Four of these panels sit one above another, 18 mm apart, on an upright copper tube 59 mm outside that is held at 20 K or colder in a cryopump. Nitrogen and argon freeze on the upper side of each; a 2 mm layer of charcoal underneath adsorbs hydrogen, which has to reach it between the panels, while heavier gas coming from above should not. A baffle overhead shades a circle 157 mm across from room radiation coming straight down, and the surrounding shield is 250 mm inside. Each panel passes about 0.8 W to the tube, in high vacuum, and is warmed to 70 °C to thaw. With 1,200 needed a year, tooling must be modest: the whole pump has €30,000 for it.

At 1,200 a year one simple punch pays, provided that all four panels are identical. A ring is laser-cut from 0.5 mm copper, pressed to a cone, and its hole is flanged to a collar.

The flat turns down at 46 mm radius and falls 30 mm at 45 degrees. Where another panel follows 18 mm below, the skirt overlaps it by 12 mm in height and hides the charcoal from above. Between the charcoal and the next cone there is still a 10 mm passage for hydrogen. The rim, trimmed to 152 mm, stays in the baffle's shade.

The collar is 6 mm high and 59.4 mm inside, so it slides over the tube with 0.2 mm all round for solder. Beyond its 2 mm bend, 4 mm lies straight against the tube. A bare sheet edge would offer only 0.5 mm for the joint.

Thin copper conducts well enough: 0.8 W from the rim costs about 0.8 x 1.15 / (2π x 1,000 W/m K x 0.0005 m) = 0.3 K. Nickel plating keeps the surface bright.

The part in CadQuery (millimetres):

```python
"""Cold panel, drawn upside down: in the pump the skirt points down and the collar up."""

from math import cos, radians, sin, tan
import cadquery as cq

GAP = 0.4  # play where pipe and cut, rolled or spun edges are welded or soldered
CARRIER_ID = 56
CARRIER_T = 1.5
PANEL_T = 0.5
PANEL_KNEE = 46
PANEL_RUN = 30
PANEL_SLOPE = 45
PANEL_HOLE, PANEL_COLLAR = CARRIER_ID + 2 * CARRIER_T + GAP, 6
SPIN_R = 4
LIP_R = 2


def on_arc(centre, radius, angle):
    a = radians(angle)
    return centre[0] + radius * cos(a), centre[1] + radius * sin(a)


a = radians(PANEL_SLOPE)
hole = PANEL_HOLE / 2
outside = hole + PANEL_T
rim = PANEL_KNEE + PANEL_RUN  # the rim as the die trims it
depth = PANEL_RUN * tan(a)

# centres of the bends at the collar and at the knee
lip = (hole + LIP_R, -LIP_R)
knee = (PANEL_KNEE - SPIN_R * tan(a / 2), SPIN_R)

# Pressed sheet that opens toward +z; the inside of its flat lies on z = 0.
result = (
    cq.Workplane("XZ")
    .moveTo(hole, -PANEL_COLLAR)  # laps the carrier
    .lineTo(hole, -LIP_R)
    .threePointArc(on_arc(lip, LIP_R, 135), (lip[0], 0))
    .lineTo(knee[0], 0)
    .threePointArc(
        on_arc(knee, SPIN_R, PANEL_SLOPE / 2 - 90),
        on_arc(knee, SPIN_R, PANEL_SLOPE - 90),
    )
    .lineTo(rim, depth)
    .lineTo(rim, depth - PANEL_T / cos(a))
    .lineTo(*on_arc(knee, SPIN_R + PANEL_T, PANEL_SLOPE - 90))
    .threePointArc(
        on_arc(knee, SPIN_R + PANEL_T, PANEL_SLOPE / 2 - 90),
        (knee[0], -PANEL_T),
    )
    .lineTo(lip[0], -PANEL_T)
    .threePointArc(on_arc(lip, LIP_R - PANEL_T, 135), (outside, -LIP_R))
    .lineTo(outside, -PANEL_COLLAR)
    .close()
    .revolve(360, (0, 0, 0), (0, 1, 0))
)
```
